This part frees a QSFP+ plug from its cage when the user pulls a tab. Datum: x from the plug's middle, y from its tip, z from its underside, in mm.

- Two cage flaps, one a side, sit behind shoulders at y 33.8 and must be lifted to x 9.1 or just under. The body ends at x 9.175, but the shoulders' edges are cut back to x 8.875 and slope out to full width by y 31.8, which leads a lifted flap past them.
- The flaps must still bear on the shoulders above and below this part, within z 1.35–7.15.
- Flank channels reach in to x 8.6, and to x 7.7 beside the flaps and behind y 69.7.
- The housing's top is at z 11.3; a rebate there is open from y 60.2 back.
- Travel is 2.5 rearward, between stops in a housing pocket at y 60.2 and 64.0.
- Two return springs, 2.2 outside and 1.6 inside, start at y 61.5, x ±6, z 9.4.
- A plastic tab is moulded on behind y 72.3 and pulls with up to 30 N.
- Yearly need: 30,000.

The channels are mostly under 0.6 mm deep, so this is a strip part: 0.4 half-hard stainless 304, blanked and formed on a multi-slide. A bridge over the nose joins the two arms, so both flaps lift together.

Each arm steps in by 0.9 beside its flap. The 30° ramp in front takes 1.56 mm of travel, so the flap is fully up before the 2.5 stroke ends. The finger beyond the ramp is 3.1 high and leaves the shoulder free above and below. Its tip starts at y 30.0 and is still 1.3 ahead of the shoulder at full stroke.

The bridge's front edge folds down into a lug 14.2 wide, which meets the pocket's ends. Two pilots, 1.2 wide and 4 long, keep the springs in line.

The tails step inward and have 2.2 holes for the plastic to key through. Beside a hole, 15 N on 1.7 × 0.4 is 22 MPa in tension.

The part in FreeCAD (millimetres):

```python
"""QSFP latch slider. Two arms with release ramps under a bridge, whose lug carries the return springs on two pilots and takes the pull at the stop."""

import math
import FreeCAD as App
import Part
from FreeCAD import Vector

EDGE = 0.4
PLAY = 0.1
SNUG = 0.05
STROKE = 2.5
RAMP = 30
Q_W = 18.35
Q_H = 8.5
Q_NOSE_Z = (-1.2, 11.3)
Q_STOP = 4.2
Q_LATCH = Q_STOP + 29.6
Q_SHEET, Q_ARM_X, Q_DIP = 0.4, 8.9, 0.9  # slider: strip, middle of an arm, depth of its joggles
Q_ARM_Z, Q_FINGER_Z, Q_TAIL_Z = (1.5, 7.0), (2.7, 5.8), (2.3, 6.2)
Q_DIP_Y = (Q_LATCH - PLAY, 39)
Q_STEP_Y = 47
Q_FINGER_Y = Q_LATCH - STROKE - 1.3  # the fingers' tips stay in their slots at full stroke
Q_BRIDGE_Y, Q_TAIL_Y, Q_KEYHOLE_Y, Q_KEYHOLE_D = (61, 69.3), (70.1, 77.5), 75, 2.2
Q_SPRING = dict(outer=2.2, wire=0.3, fitted=7.5, free=9.8, coils=12)  # the pair gives 4 N at rest and 8.3 N at full stroke
Q_SPRING_X, Q_SPRING_Z, Q_LIP_L, Q_PILOT_W, Q_PILOT_L = 6, 9.4, 1.3, 1.2, 4


def mid(pair):
    return (pair[0] + pair[1]) / 2


def span(pair):
    return pair[1] - pair[0]


def run(rise, angle=RAMP):
    return rise / math.tan(math.radians(angle))


def strip(normal, points, thickness, radius):
    """The section of a bent strip from the corners of its middle line and its inside radius."""
    edges = []
    here = points[0] - normal.cross(points[1] - points[0]).normalize() * (thickness / 2)
    for corners in (points, points[::-1]):  # up one side and back down the other
        ways = [(b - a).normalize() for a, b in zip(corners, corners[1:])]
        sides = [normal.cross(w) * (thickness / 2) for w in ways]
        start, end = corners[0] + sides[0], corners[-1] + sides[-1]
        edges.append(Part.LineSegment(here, start).toShape())
        here = start
        for i, corner in enumerate(corners[1:-1]):
            half = ways[i].getAngle(ways[i + 1]) / 2
            setback = (radius + thickness / 2) * math.tan(half)
            a = corner - ways[i] * setback + sides[i]
            b = corner + ways[i + 1] * setback + sides[i + 1]
            inward = (ways[i + 1] - ways[i]).normalize()
            centre = corner + inward * ((radius + thickness / 2) / math.cos(half))
            middle = centre - inward * (a - centre).Length
            edges.append(Part.LineSegment(here, a).toShape())
            edges.append(Part.Arc(a, middle, b).toShape())
            here = b
        edges.append(Part.LineSegment(here, end).toShape())
        here = end
    return Part.Face(Part.Wire(edges))


Q_BRIDGE_Z = Q_NOSE_Z[1] - SNUG - Q_SHEET
Q_LUG_W, Q_LUG_Y = 2 * Q_SPRING_X + Q_SPRING["outer"], Q_BRIDGE_Y[0] - 2 * Q_SHEET
Q_LIP_Y = Q_LUG_Y + Q_LIP_L
Q_RAMP_Y = (Q_DIP_Y[0] - run(Q_DIP), Q_DIP_Y[1] + run(Q_DIP))
Q_ARM_LINE = [(Q_ARM_X, Q_FINGER_Y), (Q_ARM_X, Q_RAMP_Y[0]), (Q_ARM_X - Q_DIP, Q_DIP_Y[0]), (Q_ARM_X - Q_DIP, Q_DIP_Y[1]),
              (Q_ARM_X, Q_RAMP_Y[1]), (Q_ARM_X, Q_TAIL_Y[0]), (Q_ARM_X - Q_DIP, Q_TAIL_Y[0] + run(Q_DIP)),
              (Q_ARM_X - Q_DIP, Q_TAIL_Y[1])]
Q_LEVEL = Q_BRIDGE_Z + Q_SHEET / 2
Q_BRIDGE_LINE = [(0, Q_LEVEL), (Q_ARM_X, Q_LEVEL), (Q_ARM_X, Q_ARM_Z[1])]
Q_LUG_LINE = [(mid(Q_BRIDGE_Y), Q_LEVEL), (Q_LUG_Y + Q_SHEET / 2, Q_LEVEL), (Q_LUG_Y + Q_SHEET / 2, Q_SPRING_Z), (Q_LIP_Y, Q_SPRING_Z)]

t = Q_SHEET
X, Y, Z = Vector(1, 0, 0), Vector(0, 1, 0), Vector(0, 0, 1)

# one arm, narrowed to its finger and its tail
slider = strip(Z, [Vector(x, y, Q_ARM_Z[0]) for x, y in Q_ARM_LINE], t, t).extrude(Z * span(Q_ARM_Z))
for y, keep in ((0, Q_STEP_Y), Q_FINGER_Z), ((Q_BRIDGE_Y[1], Q_TAIL_Y[1] + 1), Q_TAIL_Z):
    for z in (0, keep[0]), (keep[1], Q_H):
        slider = slider.cut(Part.makeBox(Q_W, span(y), span(z), Vector(0, y[0], z[0])))
tip = [e for e in slider.Edges if e.BoundBox.YMax < Q_FINGER_Y + 0.01 and e.BoundBox.ZLength < 0.01]
slider = slider.makeChamfer(EDGE, tip)
slider = slider.cut(Part.makeCylinder(Q_KEYHOLE_D / 2, Q_W, Vector(0, Q_KEYHOLE_Y, mid(Q_TAIL_Z)), X))

# half of the bridge and its lug, with one pilot
bridge = strip(Y, [Vector(x, Q_BRIDGE_Y[0], z) for x, z in Q_BRIDGE_LINE], t, t).extrude(Y * span(Q_BRIDGE_Y))
lug = strip(X, [Vector(0, y, z) for y, z in Q_LUG_LINE], t, t).extrude(X * (Q_LUG_W / 2))
pilot = Part.makeBox(Q_PILOT_W, Q_PILOT_L, t, Vector(Q_SPRING_X - Q_PILOT_W / 2, Q_LIP_Y, Q_SPRING_Z - t / 2))
slider = slider.fuse(bridge).fuse(lug).fuse(pilot).removeSplitter()

result = slider.fuse(slider.mirror(Vector(0, 0, 0), X)).removeSplitter()
Part.show(result)
```
